- Carries the coil of a 24 V holding brake and insulates it from the iron around it.
- It drops into a ring-shaped pocket in the magnet body: radii 28 to 40.5, 22 mm deep. At least 1 mm of resin is poured over it to hold it.
- Winding: 990 turns of 0.4 mm enamelled wire, machine wound on this part before it goes into the pocket.
- The coil gives off 19.5 W while the brake is open, which may be for hours, in a motor already near 100 °C.
- Coil leads go out sideways through a slot in the pocket's outer wall.
- Annual need: 20,000.

The pocket's volume is fixed, so every millimetre of plastic costs copper. The walls are about 1 mm, moulded in glass-filled PBT of a flame-retardant grade, which suits a coil that stays hot for hours.

The shape is a plain spool. The barrel's outside is at radius 29.4 and the flanges reach 40.3, 0.2 mm inside the pocket. Its length of 20.5 mm leaves 1.5 mm for the resin.

The winding space is about 18 mm long. Wound to radius 39.7 it gives 10.3 × 18.2 = 187 mm². With enamel the wire is about 0.44 mm, and 990 turns stacked square would need 990 × 0.44² = 192 mm². The layers must therefore nest in one another, which takes about 13 % less.

Two slides form the winding space, and the flanges thicken by 0.3 mm toward the barrel so that the slides draw. The bore tapers by 0.2 mm on the radius for its core. The outside is left open, so the leads can go straight to the slot.

CAD program (build123d, mm):

```python
"""Brake bobbin."""

from build123d import *

COIL_POCKET = (28, 40.5)
BOBBIN_L = 20.5
BOBBIN_WALL = 1


def outline(points, plane=Plane.XZ):
    """A closed sketch through points; a third number rounds that corner. On XZ it is half a section, (r, z)."""
    with BuildSketch(plane) as sketch:
        Polygon(*[p[:2] for p in points], align=None)
        for x, y, radius in (p for p in points if len(p) == 3):
            fillet(sketch.vertices().sort_by_distance((x, y, 0))[0], radius)
    return sketch.sketch


def winding_window():
    r0, r1 = COIL_POCKET[0] + 0.4 + BOBBIN_WALL, COIL_POCKET[1] - 0.2
    return [(r1, BOBBIN_WALL), (r0, BOBBIN_WALL + 0.3), (r0, BOBBIN_L - BOBBIN_WALL - 0.3), (r1, BOBBIN_L - BOBBIN_WALL)]


r0, r1 = COIL_POCKET[0], COIL_POCKET[1] - 0.2
with BuildPart() as bobbin:
    revolve(outline([(r0 + 0.4, 0), (r1, 0), *winding_window(), (r1, BOBBIN_L), (r0 + 0.2, BOBBIN_L)]), Axis.Z)

result = bobbin.part
```
